Close the back of a gear head on a food machine, so that fingers and splashes stay out. Measure from the rack's axis: x to the sides, y towards your cover, z up from the top face of the plate that closes the head below.

- Uprights: inner faces at x = ±71. M5 screws come through them from outside at y = 41, z = 15 and 101.
- Bottom plate: reaches y = 51. M4 screws come up through it at x = ±55, y = 41.
- The front cover's top sheet has its underside at z = 112 and ends at y = 51. Yours closes under it.
- Inside, a gear of 60.3 mm diameter turns on an axis along x at y = 18, z = 63.

Nobody can reach inside to hold anything when the screws are driven. There is no load beyond knocks and wiping. Stay within y = 53. Yearly need: 3,000.

With only knocks to bear, 1 mm 304 sheet is enough, laser-cut and folded; at this volume plain folds need no dedicated press tool.

The gear reaches y = 18 + 30.1 = 48.1. The panel's inner face at y = 50 leaves 1.9 mm, and its outer face at 51 lines up with the plate and the top sheet. Over its side flanges the cover is 142 mm wide, so they touch both uprights with no gap. Fold this width to +0/-0.5 mm: the cover then goes in between them, and the M5 screws draw the flanges out. The upper and lower flanges are 141 mm wide and leave 0.5 mm at each upright. The height of 112 mm fits under the top sheet.

Four flanges reach 16 mm in from the panel's outer face. The side ones lie against the uprights, the lower one on the plate and the upper one under the top sheet. Threads in 1 mm sheet would strip and loose nuts can't be held, so the flanges take weld nuts: 6 mm holes for M5 at the sides, 5 mm holes for M4 below.

Reliefs at the corners keep the folds from tearing into each other. Inside bend radius is 1 mm.

The part in CadQuery (millimetres):

```python
"""Rear cover. The panel lies at -y here: turn it 180 degrees about z for the brief's axes."""

from math import sqrt
import cadquery as cq

SPAN = 142
INSIDE = SPAN / 2
COVER_T, COVER_H, COVER_D, COVER_L, COVER_FLANGE = 1, 113, 102, 141, 16
SCREW_Y = 41
SCREW_ZS = (15, 101)
UNDER_SCREW_X = 55
COVER_RELIEF = 4
REAR_COVER = (COVER_H - COVER_T, COVER_FLANGE)
WELD_NUTS = {4: (7, 3.5, 5), 5: (9, 4.2, 6)}  # DIN 928, with the hole in the sheet
SIDES = (1, -1)


def cover_panel(height, reach):
    """A panel at -y with a flange at each side and below, and a top that reaches back so far."""
    t, y, toe = COVER_T, -COVER_D / 2, COVER_FLANGE - COVER_D / 2
    cover = (
        cq.Workplane("YZ")
        .moveTo(toe, 0)
        .lineTo(toe, t)
        .lineTo(y + 2 * t, t)
        .tangentArcPoint((y + t, 2 * t), relative=False)
        .lineTo(y + t, height - 2 * t)
        .tangentArcPoint((y + 2 * t, height - t), relative=False)
        .lineTo(y + reach, height - t)
        .lineTo(y + reach, height)
        .lineTo(y + 2 * t, height)
        .tangentArcPoint((y, height - 2 * t), relative=False)
        .lineTo(y, 2 * t)
        .tangentArcPoint((y + 2 * t, 0), relative=False)
        .close()
        .extrude(COVER_L / 2, both=True)
    )
    reliefs = (  # corner reliefs
        cq.Workplane("XY")
        .pushPoints([(s * INSIDE, y, z) for s in SIDES for z in (0, height)])
        .box(2 * COVER_RELIEF, 4 * t, 4 * t)
    )
    edges = (
        cq.Workplane("XY")
        .pushPoints([(s * INSIDE, y) for s in SIDES])
        .box(4 * t, 4 * t, height, centered=(True, True, False))
    )
    cover = cover.cut(reliefs).cut(edges)

    flange = (
        cq.Workplane("XY", origin=(0, 0, 2 * t))
        .moveTo(INSIDE - 2 * t, y)
        .threePointArc((INSIDE - 2 * t + sqrt(2) * t, y + 2 * t - sqrt(2) * t), (INSIDE, y + 2 * t))
        .lineTo(INSIDE, toe)
        .lineTo(INSIDE - t, toe)
        .lineTo(INSIDE - t, y + 2 * t)
        .tangentArcPoint((INSIDE - 2 * t, y + t), relative=False)
        .close()
        .extrude(height - 4 * t)
    )
    cover = cover.union(flange).union(flange.mirror("YZ"))

    # Weld nuts: M5 inside the side flanges, M4 on the lower one
    under_holes = (
        cq.Workplane("XY")
        .pushPoints([(s * UNDER_SCREW_X, -SCREW_Y) for s in SIDES])
        .circle(WELD_NUTS[4][2] / 2)
        .extrude(t)
    )
    side_holes = (
        cq.Workplane("YZ")
        .pushPoints([(-SCREW_Y, z) for z in SCREW_ZS])
        .circle(WELD_NUTS[5][2] / 2)
        .extrude(INSIDE, both=True)
    )
    return cover.cut(under_holes).cut(side_holes)


result = cover_panel(*REAR_COVER)
```
